Covering the electronics of a small indoor quadcopter, and giving the toy its looks, is this part's job. Sizes are from the middle of the body's axle, x along it, nose toward −y, z up. It meets a lower shell at z −0.2, whose outline comes to a rounded point at y −22.7, is 28.4 mm wide at y −14 and 24.8 mm at y 20.8. The frame offers two 3.2 mm round seats at (±5.5, −16.4), z −0.2, where 1.4 mm screws rise from below to z 5.45, and two bars at y 11.8 to 13.2, x ±4.5 to ±9, with undersides at z −1.4. Electronics reach z 7.2 and propellers sweep down to z 11.4. A 2.2 mm tube leaves each side along the axle, and a battery socket, 5.6 mm wide with its top at z 3.4, leaves at the tail. The yearly need is 200,000.

A visible cover with fine surface detail suits moulded ABS, which shrinks little and so keeps the seam even. The walls are 0.95 mm and the roof 1.05 mm, to save mass.

- Two 3.0 mm posts stand in the frame's seats and take the screws in 1.1 mm pilots, 7 mm deep.
- At the tail, two hooks hang from the roof and reach 0.7 mm under the bars, with 0.2 mm of play. They replace two more screws.
- A window in the roof lies over each barb. Mould steel passes down through it to form the barb's upper face, so the tool needs no side core.
- An arch in each flank clears the tube on the axle, and a port 7 mm wide clears the battery socket.
- The raised spine stays below 10 mm, clear of the blades. Chevrons 0.35 mm proud and grooves 0.25 mm deep give the roof its pattern.
- The spine is cored out from below over its whole length, which leaves 1.05 mm on top and 0.95 mm at the sides and rear. A solid one would grow to about 2.5 mm thick at the tail, sink visibly there and cool nearly six times as slowly as the 1.05 mm roof, (2.5 / 1.05)² = 5.7. Only where a small fin stands against the spine's side is the plastic still thicker, about 1.7 mm, and cools (1.7 / 1.05)² = 2.6 times as slowly as the roof.
- All four fins are 1.0 mm thick at the foot and have 1° of draft a side, to leave the upper mould half. The tail fins' rear edges stay 0.1 mm inside the sloping rear wall. With edges 0.3 mm further back, they would overhang it by up to 0.2 mm and catch that mould half.

The model, in CadQuery:

```python
"""Canopy."""

import math
import cadquery as cq

DRAFT = 0.7
LEAD_IN = 0.3
CATCH_PLAY = 0.2
SEAM_Z = -0.2                                   # tops of the arms and seam of the shells
CATCH_Y = 13.2
CATCH_Z = -1.4
PILOT_D = 1.1
CLEAR_D = 1.6
POST_D = 3.0
PILOT_LENGTH = 7.0
NOSE_SCREWS = [(side * 5.5, -16.4) for side in (1, -1)]
WALL, ROOF_WALL = 0.95, 1.05
PLAN = [(0, -22.8), (7.4, -19.7), (14.4, -14.0), (12.4, 20.8)]     # half outline at the seam
TAIL = [(3.8, 18.2)]                            # the canopy's hollow rear edge
CANOPY_DRAFT = 1.5
CORNER_R = 1.6
ROOF = [                                        # y, height of the ridge, x and z of the hood's edge, x and z of the shoulder's foot
    (-24, 4.0, 5.6, 1.2, 15.0, -2.0), (-20, 7.0, 7.2, 5.0, 14.8, 2.0), (-16, 8.5, 8.8, 7.3, 14.6, 4.6),
    (-12, 9.2, 10.1, 8.3, 14.4, 5.8), (-8, 9.45, 10.9, 8.7, 14.1, 6.2), (-4, 9.5, 11.3, 8.9, 13.8, 6.2),
    (0, 9.3, 11.4, 8.85, 13.6, 6.0), (4, 8.95, 11.4, 8.55, 13.3, 5.9), (8, 8.4, 11.3, 8.0, 13.0, 5.7),
    (12, 7.65, 11.3, 7.25, 12.8, 5.3), (16, 6.55, 11.2, 6.2, 12.6, 4.6), (20, 5.3, 11.1, 5.0, 12.4, 3.6),
    (24, 4.2, 11.0, 3.9, 12.2, 2.6)]
ROOF_CLEAR = 12                                 # a height above the whole roof
RELIEF, GROOVE_DEPTH, GROOVE_WIDTH = 0.35, 0.25, 0.5
CHEVRONS, CHEVRON_Y, CHEVRON_STEP, CHEVRON_WIDTH, CHEVRON_SPAN, CHEVRON_SWEEP = 4, -17.4, 1.45, 0.9, (5.3, 0.4), 0.45
SLOT = [(1.6, -9.6), (3.5, -9.0), (4.6, -3.0), (7.0, 0.3), (6.8, 3.5), (2.8, -2.5)]
WINDOW = [(4.9, 10.8), (8.1, 10.8), (9.0, 13.3), (5.8, 13.3)]
PANEL_LINE = [(5.6, -14.8), (8.0, -1.6), (11.4, 1.0), (13.0, 1.9)]
HOOD_SEAM = [(7.0, -18.6), (8.5, -15.6), (9.7, -11.8), (10.5, -8.0), (10.9, -4.0), (11.0, 3.0), (10.9, 15.0)]
EYE = [(10.7, -9.6), (12.4, -7.6), (12.7, -2.0), (11.7, -3.2)]
SPINE = [(0, -2.0), (2.8, 0.4), (2.8, 18.9)]
SPINE_TOP = [(-2.5, 9.7), (8.0, 8.85), (19.5, 7.25)]
SMALL_FIN_X, SMALL_FIN = 3.0, [(14.2, 6.2), (15.5, 8.4), (16.7, 8.4), (17.2, 6.0)]
TAIL_FIN_X, TAIL_FIN = 11.6, [(15.7, 4.6), (15.9, 6.4), (17.8, 5.9), (19.2, 7.1), (20.1, 7.1), (20.2, 3.4)]      # the tail fins end inside the rear wall
FIN_T, FIN_DRAFT = 1.0, 1                       # thickness at the foot; draft of each side
FLANK_X, NOTCH_REACH = 13.5, 2.4                # the flank at the axle; how far a notch is cut to either side of a wall
ARCH_WIDTH = 3.6
ARCH_TOP = 4.4
HOOK_X, HOOK_WIDTH, HOOK_T, HOOK_BARB, HOOK_TIP = 7.3, 2.0, 0.95, 0.7, -3.2
HOOK_CATCH = CATCH_Z - CATCH_PLAY
PORT_WIDTH, PORT_TOP = 7.0, 3.8                 # way in for the pack's plug
BELLY_Z = -13.4


def lean(height, degrees=DRAFT):
    """How far a drafted wall moves over its height."""
    return abs(height) * math.tan(math.radians(degrees))


def both_sides(half):
    """A whole outline from its half on +x."""
    return half + [(-x, y) for x, y in reversed(half) if x]


def inset(outline, by):
    """A whole outline with each of its edges moved inward."""
    corners = [cq.Vector(x, y) for x, y in outline]
    moved = []
    for k, corner in enumerate(corners):
        a = (corner - corners[k - 1]).normalized()
        b = (corners[(k + 1) % len(corners)] - corner).normalized()
        point = corner + cq.Vector(-a.y - b.y, a.x + b.x) * (by / (1 + a.dot(b)))
        moved.append((point.x, point.y))
    return moved


def flipped(points):
    return [(-x, y) for x, y in reversed(points)]


def under_roof(depth):
    """All that lies under the canopy's hood and shoulders, sunk by depth."""
    sections = []
    for k, (y, ridge, edge_x, edge_z, foot_x, foot_z) in enumerate(ROOF):
        before, after = ROOF[max(k - 1, 0)], ROOF[min(k + 1, len(ROOF) - 1)]
        sink = [depth * math.hypot(1, (after[i] - before[i]) / (after[0] - before[0])) for i in (1, 3, 5)]
        fall = math.atan2(edge_z - foot_z, foot_x - edge_x)
        top_z = ridge - sink[0]
        ex, ez = edge_x - depth * math.tan(fall / 2), edge_z - sink[1]
        fx, fz = foot_x - depth * math.tan(fall / 2), foot_z - sink[2]
        cx, cz = ex / 2, (top_z + ez) / 2 + 0.03 + 0.15 * (ridge - edge_z)
        px, pz = ex + (fx - ex) * 1.5, ez + (fz - ez) * 1.5
        section = (
            cq.Workplane("XZ", origin=(0, y, 0))
            .moveTo(0, top_z)
            .spline([(cx, cz), (ex, ez)], includeCurrent=True)
            .lineTo(px, pz)
            .lineTo(px, BELLY_Z)
            .lineTo(-px, BELLY_Z)
            .lineTo(-px, pz)
            .lineTo(-ex, ez)
            .spline([(-cx, cz), (0, top_z)], includeCurrent=True)
            .close()
        )
        sections.append(section.val())
    return cq.Workplane(obj=cq.Solid.makeLoft(sections))


def canopy_body(wall, roof_wall, bottom=SEAM_Z):
    """The canopy's plain outer body, or with walls given, the room inside it."""
    plans = []
    for z in (bottom, ROOF_CLEAR):
        outline = inset(both_sides(PLAN + TAIL), wall + (z - SEAM_Z) * math.tan(math.radians(CANOPY_DRAFT)))
        plan = cq.Wire.makePolygon([cq.Vector(x, y, z) for x, y in outline], close=True)
        plans.append(plan.fillet2D(CORNER_R - wall, [v for v in plan.Vertices() if v.Y < 0]))
    return cq.Workplane(obj=cq.Solid.makeLoft(plans, True)).intersect(under_roof(roof_wall))


def roof_patch(plan, top, bottom):
    """The layer between two depths under the roof, within an upright prism."""
    if top is not None:
        plan = plan.intersect(under_roof(top))
    return plan.cut(under_roof(bottom))


def hook_cores():
    """The two rear windows, carried on down to the barbs of the hooks."""
    height = ROOF_CLEAR - HOOK_CATCH
    return (
        cq.Workplane("XY", origin=(0, 0, HOOK_CATCH))
        .polyline(WINDOW).close()
        .workplane(offset=height)
        .polyline(inset(WINDOW, -lean(height))).close()
        .loft(ruled=True)
        .mirror("YZ", union=True)
    )


def doorway(width, top, angle):
    """Outline of an opening that starts below the seam and narrows toward its top."""
    foot = SEAM_Z - 1
    narrow = width / 2 - (top - foot) / math.tan(math.radians(angle))
    return [(-width / 2, foot), (width / 2, foot), (narrow, top), (-narrow, top)]


def canopy_notches():
    """The axle's arch in each flank and the port for the pack's plug."""
    arch = (
        cq.Workplane("YZ")
        .polyline(doorway(ARCH_WIDTH + 0.3, ARCH_TOP, 86)).close()
        .extrude(FLANK_X + NOTCH_REACH, both=True)
        .edges("|X and >Z").fillet(1.4)
        .cut(cq.Workplane().box(2 * (FLANK_X - NOTCH_REACH), 2 * ARCH_WIDTH, 2 * ROOF_CLEAR))
    )
    port = (
        cq.Workplane("XZ", origin=(0, TAIL[0][1] - NOTCH_REACH, 0))
        .polyline(doorway(PORT_WIDTH + 0.3, PORT_TOP, 88)).close()
        .extrude(-2 * NOTCH_REACH)
        .edges("|Y and >Z").fillet(0.5)
    )
    return arch.union(port)


def spine(wall=0, roof_wall=0):
    """The raised panel down the middle, which ends as a small spoiler over the plug's port; with walls given, the room inside it."""
    top = [(y, z - roof_wall) for y, z in SPINE_TOP]
    plan = (
        cq.Workplane("XY", origin=(0, 0, PORT_TOP - 0.5))
        .polyline(inset(both_sides(SPINE), wall)).close()
        .extrude(ROOF_CLEAR, taper=1)
    )
    return (
        cq.Workplane("YZ")
        .moveTo(*top[0])
        .threePointArc(top[1], top[2])
        .lineTo(top[-1][0], 0)
        .lineTo(top[0][0], 0)
        .close()
        .extrude(PORT_WIDTH, both=True)
        .intersect(plan)
    )


def fin(outline):
    """An upright fin about x = 0, which thins toward its top for draft."""
    taper = (
        cq.Workplane("XY", origin=(0, 0, min(z for _, z in outline)))
        .rect(FIN_T, 60)
        .extrude(ROOF_CLEAR, taper=FIN_DRAFT)
    )
    return cq.Workplane("YZ").polyline(outline).close().extrude(FIN_T, both=True).intersect(taper)


def canopy_hook():
    """Hangs from the roof behind a window, and catches under the frame's bar."""
    face, barb, root = WINDOW[-1][1], CATCH_Y - HOOK_BARB, 6.6
    taper = (
        cq.Workplane("XY", origin=(0, 0, HOOK_TIP))
        .rect(HOOK_WIDTH, 40)
        .workplane(offset=ROOF_CLEAR)
        .rect(HOOK_WIDTH + 2 * lean(ROOF_CLEAR), 40)
        .loft(ruled=True)
    )
    return (
        cq.Workplane("YZ")
        .polyline([(face, root), (face, HOOK_CATCH), (barb, HOOK_CATCH), (barb, HOOK_CATCH - 0.3), (face + 0.2, HOOK_TIP),
                   (face + HOOK_T, HOOK_TIP), (face + HOOK_T + lean(root - HOOK_TIP), root - 0.2)])
        .close()
        .extrude(HOOK_WIDTH, both=True)
        .intersect(taper)
    )


chevrons = cq.Workplane("XY")
for k in range(CHEVRONS):
    y, span = CHEVRON_Y - k * CHEVRON_STEP, CHEVRON_SPAN[0] + k * CHEVRON_SPAN[1]
    back = y + span * CHEVRON_SWEEP
    chevron = both_sides([(0, y), (span, back), (span, back + CHEVRON_WIDTH), (0, y + CHEVRON_WIDTH)])
    chevrons = chevrons.polyline(chevron).close().extrude(ROOF_CLEAR)

line = PANEL_LINE + [(x - GROOVE_WIDTH * 0.8, y + GROOVE_WIDTH * 0.6) for x, y in reversed(PANEL_LINE)]
seam = HOOD_SEAM + [(x - GROOVE_WIDTH * 0.8, y) for x, y in reversed(HOOD_SEAM)]
engraving = cq.Workplane("XY")
for outline in (line, flipped(line), seam, flipped(seam), EYE, flipped(EYE)):
    engraving = engraving.polyline(outline).close().extrude(ROOF_CLEAR)

canopy = (
    canopy_body(0, 0)
    .union(roof_patch(chevrons, -RELIEF, ROOF_WALL / 2))
    .cut(roof_patch(engraving, None, GROOVE_DEPTH))
    .union(spine())
)
for x, outline in ((SMALL_FIN_X, SMALL_FIN), (TAIL_FIN_X, TAIL_FIN)):
    for side in (1, -1):
        canopy = canopy.union(fin(outline).translate((side * x, 0, 0)))

slots = (
    cq.Workplane("XY")
    .polyline(SLOT).close()
    .extrude(ROOF_CLEAR)
    .edges("|Z").fillet(0.3)
    .mirror("YZ", union=True)
)
canopy = (
    canopy
    .cut(canopy_body(WALL, ROOF_WALL, SEAM_Z - 1))
    .cut(spine(WALL, ROOF_WALL))
    .cut(canopy_notches())
    .cut(slots)
)

# Posts for the nose screws and hooks at the tail
post_room = under_roof(ROOF_WALL / 2)
for x, y in NOSE_SCREWS:
    foot = cq.Vector(x, y, SEAM_Z)
    post = cq.Workplane(obj=cq.Solid.makeCone(POST_D / 2, POST_D / 2 + lean(10), 10, foot))
    canopy = (
        canopy
        .union(post.intersect(post_room))
        .cut(cq.Workplane(obj=cq.Solid.makeCylinder(PILOT_D / 2, PILOT_LENGTH, foot)))
        .cut(cq.Workplane(obj=cq.Solid.makeCone(CLEAR_D / 2, PILOT_D / 2, LEAD_IN, foot)))
    )
for side in (1, -1):
    canopy = canopy.union(canopy_hook().translate((side * HOOK_X, 0, 0)))
canopy = canopy.cut(hook_cores())

result = canopy
```
